This bearing carries the driven end of a fine lead screw and takes its end thrust. The screw sets an instrument's wavelength, so it must not float endways.

The bearing sits in a 2 mm steel wall, in a reamed 10 mm hole. From the wall's outer face: the screw's 6.5 mm shoulder is 3 mm inward, and the coupling's hub is 2 mm outward. The journal between them is 4.94 mm. A wave washer, 5.3 × 10 mm, goes under the hub and gives 9 N when squeezed to 0.5 mm; it pulls the shoulder towards the wall. The drive adds up to 3 N the same way. At the end of its travel, a nut on the M8 screw runs against this bearing and must be stopped. One per instrument, 1,500 a year.

Journal, shoulder and washer all rub here at low speed and light load, so plain phosphor bronze does, turned from bar with the 5 mm bore reamed in the same chucking.

The body is 10.04 mm for a press fit in the 10 mm hole, with a small lead-in chamfer. It passes through the wall and stands 1 mm proud inside, so the screw's shoulder runs on bronze and never on the steel. The ring between 5 and 6.5 mm has 13.5 mm², so 12 N gives 0.9 MPa.

Outside is a 12 mm flange, 1.5 mm thick. It fixes the depth when pressing in, gives the 10 mm washer a full seat, and leaves exactly the 0.5 mm that the washer needs under the hub. The inner end is 9.6 mm across, wider than the screw's thread, so the nut lands on it as a stop.

The part in FreeCAD (millimetres):

```python
"""Thrust bush. A light wave washer under the coupling, whose hub is set with a feeler, pulls the lead screw's shoulder against its end.
z = 0 is the flange's outer face and +z runs inward; the wall's outer face is at z = 1.5."""

import FreeCAD as App
import Part
from FreeCAD import Vector

flange = Part.makeCylinder(12 / 2, 1.5)
body = Part.makeCylinder(10.04 / 2, 4.2)
chamfer = Part.makeCone(10.04 / 2, 9.6 / 2, 4.5 - 4.2, Vector(0, 0, 4.2))
bore = Part.makeCylinder(5 / 2, 4.5)

result = flange.multiFuse([body, chamfer]).cut(bore).removeSplitter()
Part.show(result)
```
